Design the finger lever that works the lid lock on a laboratory steam autoclave. One finger pushes it in 2.5 mm against a spring, 15 N rising to 24 N, then turns it 120° clockwise to unlock. Turning takes 43 N mm, and we want no more than about 3 N at the finger.

It goes on the front end of a 6 mm steel shaft. The last 6 mm of the shaft has a flat 2 mm from the axis, facing up when locked. The shaft's end is also knurled, to hold the lever. Measured from the shaft's end, the handle's side wall is 9.5 mm behind at rest and 7 mm behind when pushed in; the lever sweeps across it and must not touch. Locked, the lever should point down, so that staff see the state at a glance.

The shaft comes from a lid at 140 °C. The lever is wiped with water and ethanol. Yearly need: 2,000.

A light, wipeable lever with a shaped hole suits injection moulding at 2,000 a year. PA6-GF30 melts near 220 °C, but years of heat set a lower limit: about 120 °C for the plain grade and 140 °C for a heat-stabilised one. The lid is at 140 °C and the shaft's end is cooler, so order the heat-stabilised grade.

The arm reaches 17.5 mm from the axis. A finger pressing at 14 mm needs 43 / 14 = 3.1 N. Locked, the arm points down, 22° off vertical.

The hole is a D, 5.94 mm across for the 6 mm shaft, so it presses on. The shaft's knurl bites in and keeps the lever on when heat and damp slacken the fit. Its flat sets the lever's angle and carries the turning force. It is 6 mm deep and closed in front, so the shaft's end takes the push and the front stays smooth for wiping. With the shaft pushed in, the lever's back still clears the handle by 1 mm.

The lever is 8 mm thick. A pocket 6 mm deep from behind leaves a 2 mm front and arm walls of about 2.25 mm, which avoids a thick lump in the arm that would sink. The hub stays thicker, 3.5 mm round the hole and 4.5 mm at its flat, and may sink slightly in front; put the gate at the hub, so that packing feeds it. The sides have 1° of draft, and the front edge is rounded by 1 mm for the finger.

The model, in build123d:

```python
"""Lock lever, drawn locked: Z is the shaft's axis and points to the front, Y points up.

Z = 0 is the lever's back, 6 mm behind the shaft's end. SHAFT_ENDS and LEVER_Z count from the middle of the lid.
"""

from build123d import *

CUT = Mode.SUBTRACT
SHAFT_D = 6
SHAFT_FLAT = 2
SHAFT_ENDS = (-37, 55.5)
LEVER_Z, LEVER_T, LEVER_HUB, LEVER_L, LEVER_W, LEVER_ANGLE = 49.5, 8, 6.5, 18.5, 8.5, -68


def revolved(profile):
    with BuildPart() as p:
        with BuildSketch(Plane.XZ):
            Polygon((0, profile[0][1]), *[(d / 2, z) for i, (d, z) in enumerate(profile) if d and (d, z) != profile[i - 1]], (0, profile[-1][1]), align=None)
        revolve(axis=Axis.Z)
    return p.part


def rod(d, z0, z1, slope=0.0):
    """A cylinder, or a cone of diameter d at z0 whose radius grows by slope on the way to z1."""
    return revolved([(d, z0), (d + 2 * slope * abs(z1 - z0), z1)])


def slab(x0, x1, y0, y1, z0, z1):
    return Solid.make_box(x1 - x0, y1 - y0, z1 - z0, Plane((x0, y0, z0)))


def flatted(d, flat, z0, z1):
    with BuildPart() as p:
        add(rod(d, z0, z1))
        add(slab(-d, d, flat, d, z0, z1), mode=CUT)
    return p.part


side = LEVER_HUB - LEVER_W / 2
with BuildPart() as p:
    with BuildSketch() as s:
        with Locations(Rot(0, 0, LEVER_ANGLE) * Pos(LEVER_L / 2 - 1, side - 0.2)):
            RectangleRounded(LEVER_L, LEVER_W, 2)
        Circle(LEVER_HUB)
    extrude(amount=LEVER_T, taper=1)
    fillet(p.edges().group_by(Axis.Z)[-1], 1)
    with BuildSketch():  # cored from behind
        with Locations(Rot(0, 0, LEVER_ANGLE) * Pos(10.5, side - 0.2)):
            RectangleRounded(9.5, LEVER_W - 4.5, 1)
    extrude(amount=LEVER_T - 2, taper=1, mode=CUT)
    add(flatted(SHAFT_D - 0.06, SHAFT_FLAT - 0.03, 0, SHAFT_ENDS[1] - LEVER_Z), mode=CUT)

result = p.part
```
